Switchgear in a control cabinet clips onto three top-hat rails. They need a common plate that can be wired on a bench and then put in.

Positions are from the cabinet's centre line and underside:
- Four spacers with M8 threads stand 25 mm off the rear wall, 235 mm either side, at 255 and 1,305 mm.
- The rails are 440 mm long, level, at 600, 850 and 1,100 mm. Each has two M4 screws, 410 mm apart. There is no access from behind once the plate is in.
- The gear weighs about 5 kg and must be earthed through its rails. The supply's earth comes in at the earth terminals of the terminal strip, on the lowest rail; the spacers are painted.
- The cabinet is 626 mm wide inside; its door opening is 480 x 1,246 mm.

One per cabinet, 12 a year.

The spacers are 470 mm apart, so a plate that reaches past them can't go straight through a 480 mm opening. It doesn't have to: at 1,100 mm high it passes edge first and is turned inside. I make it 520 mm wide, 25 mm past the spacers' centres all round, which leaves 53 mm at each side for hands and cables.

Galvanised sheet needs no paint, so rails and plate touch metal to metal and the three rails share one earth without wires between them. The painted spacers don't earth the plate: the earth terminals clamped to the lowest rail do, and they must be wired before the power goes on. At 3 mm it stays flat while it is carried with the gear on. Outline and four 9 mm holes are laser-cut. Six 6 mm holes are drilled for M4 rivet nuts, which let the rails be changed from the front; the 25 mm gap behind clears their 10 mm bodies.

CAD program (FreeCAD, mm):

```python
"""Backplate, about its own centre, which lies 780 over the cabinet's underside: x across, y up, its back at z = 0."""

import FreeCAD as App
import Part
from FreeCAD import Vector

CLEAR = {2.5: 2.9, 3: 3.4, 4: 4.5, 5: 5.5, 6: 6.6, 8: 9, 10: 11, 12: 13.5}
SIDES = (-1, 1)
RIVET_NUT = (6, 10)
BACKPLATE = (520, 1100)
BACKPLATE_T = 3
BACKPLATE_SCREWS = (470, 1050)
BACKPLATE_Z = 780
DIN_RAILS = (1100, 850, 600)
DIN_SCREWS = 410


def corners(a, b):
    """The four corners of a rectangle a by b about the origin."""
    return [(-a / 2, -b / 2), (a / 2, -b / 2), (a / 2, b / 2), (-a / 2, b / 2)]


def drill(shape, spots, d, depth):
    """Holes at spots of the xy plane, through a plate of that depth."""
    return shape.cut([Part.makeCylinder(d / 2, depth + 2, Vector(x, y, -1)) for x, y in spots])


def plate(length, width, t, r, holes, d):
    """A flat blank about the origin, from z = 0 up."""
    blank = Part.makeBox(length, width, t, Vector(-length / 2, -width / 2, 0))
    upright = [e for e in blank.Edges if e.BoundBox.ZLength > t / 2]
    return drill(blank.makeFillet(r, upright), holes, d, t)


DIN_HOLES = [(k * DIN_SCREWS / 2, z - BACKPLATE_Z) for z in DIN_RAILS for k in SIDES]

backplate = plate(*BACKPLATE, BACKPLATE_T, 5, corners(*BACKPLATE_SCREWS), CLEAR[8])
backplate = drill(backplate, DIN_HOLES, RIVET_NUT[0], BACKPLATE_T)

result = backplate
Part.show(result)
```
